Side plate of a robot's bracing leg, one on each flank. It should make the leg's upper beam and lower guide work together.

- Datum: the lower hinge pin, 30 mm in diameter; x outward, z up.
- Upper beam: underside at z 79, over the whole length. It has its own hinge pin at z 114.
- Lower guide: 70 mm square, centred on z 0, from x 470 to x 982.
- A 60 mm cylinder lies on the axis between pin and guide.
- Its valve and accumulator hang under it from x 55 to x 296, down to z -108. A guard covers them from below, with M6 screws at x 155 and x 330, z -90.
- Bosses at x 905 on the guide's flanks must stay free.
- Load: 14 kN up or down at the foot, 1,280 mm from the pin.
- 36 pieces a year; falling rubble.

Beam and guide lie 114 mm apart. If they bend separately they are weak, so this plate must carry the shear between them: a web, welded along the beam and the guide.

I laser it from 6 mm S355. Five windows, 90 × 34 mm at 150 mm pitch, lighten it and leave posts 60 mm wide. Each post passes 14 × 150/114/2 = 9.2 kN, which is 26 MPa in shear and about 43 MPa in bending.

The plate covers the guide's full height as far as x 590. Then it rises and laps only the top 25 mm, to x 850, short of the bosses. The inner corner at the top of the rise is rounded to 50 mm, since the force leaves the plate there.

Between x 120 and x 350 the lower edge drops to z -102, to shield valve and accumulator from the side and to give the guard's screws their threads.

The worst edge is tight: I estimate 310 MPa against a yield of 355, still to be tested.

CAD program (build123d, mm):

```python
"""Strut cheek, drawn flat: x points outward, and y is the brief's z. The brief's datum, the lower hinge pin, lies at (470, -90)."""

import math
from build123d import *

LEG_PIN_X = 470
LEG_PIN_D = 30
LEG_AXIS = -90
BEAM_H = 70
BEAM_Z = 24
GUIDE = 70
STRUT_T = 6
STRUT_END = 1060
STRUT_BELLY = -192
STRUT_BELLY_X = (590, 820)
STRUT_WEB_END, STRUT_LAP, STRUT_WINDOWS, STRUT_WINDOW, STRUT_WINDOW_Z = 1320, 25, range(590, 1200, 150), (90, 34), -38
GUARD_SCREWS = [(x, -180) for x in (625, 800)]


def closed(arcs):
    """A face inside a chain of corners, each (entry, middle, exit), with straight lines between them."""
    edges = []
    for (a, m, b), (c, _, _) in zip(arcs, arcs[1:] + arcs[:1]):
        if (b - a).length > 1e-6:
            edges.append(Edge.make_three_point_arc(a, m, b))
        if (c - b).length > 1e-6:
            edges.append(Edge.make_line(b, c))
    face = Face(Wire(edges))
    return face if face.normal_at().Z > 0 else -face


def rounded(corners, radius=0):
    """A polygon through (x, y) or (x, y, fillet)."""
    points, arcs = [Vector(c[0], c[1]) for c in corners], []
    for k, p in enumerate(points):
        r = corners[k][2] if len(corners[k]) > 2 else radius
        u, v = (points[k - 1] - p).normalized(), (points[(k + 1) % len(points)] - p).normalized()
        half = math.acos(u.dot(v)) / 2
        arcs.append((p + u * (r / math.tan(half)), p + (u + v).normalized() * (r / math.sin(half) - r), p + v * (r / math.tan(half))))
    return closed(arcs)


def holes(points, diameter):
    """Round holes in the sketch that is being drawn."""
    with Locations(*[tuple(p[:2]) for p in points]):
        Circle(diameter / 2, mode=Mode.SUBTRACT)


def plate(outline, thickness, *drilled, windows=()):
    """A flat piece on z = 0: its outline, then (points, diameter) for each size of hole."""
    with BuildPart() as part:
        with BuildSketch():
            add(outline)
            for window in windows:
                add(window, mode=Mode.SUBTRACT)
            for points, diameter in drilled:
                holes(points, diameter)
        extrude(amount=thickness)
    return part.part


def oblong(xs, ys, radius=0):
    return rounded([(xs[0], ys[0]), (xs[1], ys[0]), (xs[1], ys[1]), (xs[0], ys[1])], radius)


def centred(size, radius=0):
    return oblong(*((-v / 2, v / 2) for v in size), radius)


top, low, lap, root = BEAM_Z - BEAM_H / 2, LEG_AXIS - GUIDE / 2, LEG_AXIS + GUIDE / 2 - STRUT_LAP, LEG_PIN_X - GUIDE / 2
outline = rounded([(root, low, 25), (STRUT_BELLY_X[0] - 90, low, 60), (STRUT_BELLY_X[0], STRUT_BELLY, 10), (STRUT_BELLY_X[1], STRUT_BELLY, 10), (STRUT_BELLY_X[1] + 30, low, 40),
                   (STRUT_END, low), (STRUT_END + 2 * (lap - low), lap, 50), (STRUT_WEB_END, lap, 8), (STRUT_WEB_END, top), (root, top)])

result = plate(outline, STRUT_T, ([(LEG_PIN_X, LEG_AXIS)], LEG_PIN_D), (GUARD_SCREWS, 6), windows=[Pos(x, STRUT_WINDOW_Z) * centred(STRUT_WINDOW, 16) for x in STRUT_WINDOWS])
```
